- Support under the middle of a thin sheet cone that covers the centre of a vibrating bowl.
- It stands on a flat hub, 40 mm in diameter, level with the underside of the bowl's 3 mm floor.
- The cone's skirt rests on top of that floor. The flat underside of its peak is 33 mm higher and 35 mm in diameter.
- One M12 screw goes down through the cone and this part into the hub, with a tension of up to 40 kN. Taking it out must free the cone.
- The skirt must stay pressed on the floor, so that it doesn't rattle at 100 Hz.
- Sleeves on the cone may weigh up to 20 kg.
- Annual quantity 100, for dry indoor use.

Tightened on its own, the M12 screw would pull the thin cone down and dent it. A tube round the screw takes that force to the hub.

From hub to cone is 3 + 33 = 36 mm, and the post is turned to that length. At assembly it is faced 0.3 mm shorter than its own cone needs. The screw then springs the cone down a little and holds the skirt on the floor. A post that was too long would lift the skirt and let it rattle.

The outside diameter is 24 mm, well inside the 35 mm flat of the cone. The bore is 13 mm, for an easy fit on the screw. With 0.5 mm chamfers outside, each end has 283 mm² to bear on. At 40 kN that is 141 MPa, about half the yield of 6061-T6. The 200 N of sleeves hardly count beside it.

The screw's head, though, is only 18 mm across. Round the 13 mm bore it presses on 122 mm², where 40 kN is 329 MPa. That is above the yield, and the thin cone between them spreads it only a little. So a steel washer, 24 mm across and 2.5 mm thick, must go under the head: it spreads the force over nearly the whole end of the post.

Aluminium bar keeps the swinging mass low and needs only sawing, drilling, facing and chamfering.

The part in CadQuery (millimetres):

```python
"""Centre post. At assembly it is faced 0.3 short of its cone, whose skirt then presses on the floor"""

import cadquery as cq

CLEAR = {3: 3.4, 4: 4.5, 5: 5.5, 6: 6.6, 8: 9, 10: 11, 12: 13}
EDGE_BREAK = 0.5
FLOOR_T = 3
CONE_H = 33
outside = 24
bore = CLEAR[12]
height = FLOOR_T + CONE_H

spacer = (
    cq.Workplane("XY")
    .circle(outside / 2)
    .extrude(height)
    .edges("%CIRCLE")
    .chamfer(EDGE_BREAK)
    .faces(">Z")
    .workplane()
    .hole(bore)
)

result = spacer
```
